A wafer pod's door is locked by two sliding plates; design the plate. Datum: cam axis, level with the dome's ledges, y outward, mm.

A 6 mm crank pin on radius 22, reaching 2.8 up, turns from 82 degrees (locked) to 152 (open). The plate must stop it at both ends. At 1.7 N m it then pushes sideways with up to 82 N.

The plate leaves the door through two windows, 24.6 wide, at x = ±65.5. The door's edge is at y = 135.3 and the ledges start at 136, in pockets 26 wide with a 3 mm divider in the middle. Locking must raise the door at least 0.9; open, nothing may protrude. Each window's share of the load is 37 N.

Height is free from -0.2 to 3.0. Rails stand 60.6 apart at y = 34 to 50, and a 7 mm journal on the cam axis. It runs dry, at up to 60 °C. We need 16,000 a year.

One crank pin has to drive two tongues out over the ledges and back inside the door, with no grease. The plate is injection moulded in conductive PEEK, which slides dry and is strong enough at 3 mm thick.

The pin works in a cross slot 6.3 wide, whose ends stop it. There 82 N on 6 x 2.8 mm is 5 MPa. The pin moves the plate 22 x (sin 82° − sin 152°) = 11.5 mm. Tips at y = 144.5 therefore retreat to 133.0, 2.3 inside the door's edge. The strip behind the slot is 3 wide, which leaves 0.6 to the journal when open.

A 60 mm neck runs between the rails, then widens to two tongues of 24. Each is forked by a 5 mm slot that passes the divider with 1 a side. A ramp under the tip, 1.9 high over 6, catches a low door and draws it up. Behind it the tongue lies flat on the ledge. With 37 N at most 3.2 outside the door, bending is 37 x 3.2 / 28.5 = 4 MPa.

The model, in build123d:

```python
"""Latch plate. Locked, with the cam's axis at the origin."""

from math import cos, radians, sin
from build123d import *

PLAY = 0.3
CAM_TURN = 70
POCKET_X = 65.5
PLATE_T = 3
NECK_W = 60
TONGUE_W = 24
TONGUE_TIP = 144.5
FORK_W, RAMP_L, RAMP_H = 5, 6, 1.9
CRANK_R, CRANK_D, CRANK_SHUT = 22, 6, 82
CRANK_AT = [(CRANK_R * cos(radians(a)), CRANK_R * sin(radians(a))) for a in (CRANK_SHUT, CRANK_SHUT + CAM_TURN)]


def both(*points):
    """The points and their mirror images across x = 0."""
    return [(side * x, *rest) for x, *rest in points for side in (-1, 1)]


def mirrored(half):
    """A symmetric outline from its right half."""
    return [*half, *((-x, y) for x, y in reversed(half) if x)]


(x0, y0), (x1, _) = CRANK_AT
heel, outer, inner = y0 - CRANK_D / 2 - 3.2, POCKET_X + TONGUE_W / 2, POCKET_X - TONGUE_W / 2
with BuildPart() as plate:
    with BuildSketch() as plan:
        Polygon(*mirrored([(NECK_W / 2, heel), (NECK_W / 2, 64), (outer, 92), (outer, TONGUE_TIP), (inner, TONGUE_TIP), (inner, 102)]), align=None)
        fillet(plan.vertices().filter_by_position(Axis.Y, 0, 110), 4)
        with Locations(both((POCKET_X, TONGUE_TIP))):
            SlotOverall(26, FORK_W, rotation=90, mode=Mode.SUBTRACT)
        chamfer(plan.vertices().group_by(Axis.Y)[-1], 1.5)
        with Locations(((x0 + x1) / 2, y0)):
            SlotOverall(x0 - x1 + CRANK_D, CRANK_D + PLAY, mode=Mode.SUBTRACT)
        with Locations((0, 62)):
            RectangleRounded(26, 50, 5, mode=Mode.SUBTRACT)
    extrude(amount=PLATE_T)
    # The tips run out clear over the ledges; the root of their ramp then draws the door home
    with BuildSketch(Plane.YZ):
        Polygon((TONGUE_TIP - RAMP_L, 0), (TONGUE_TIP, 0), (TONGUE_TIP, RAMP_H), align=None)
    extrude(amount=outer, both=True, mode=Mode.SUBTRACT)

result = plate.part
```
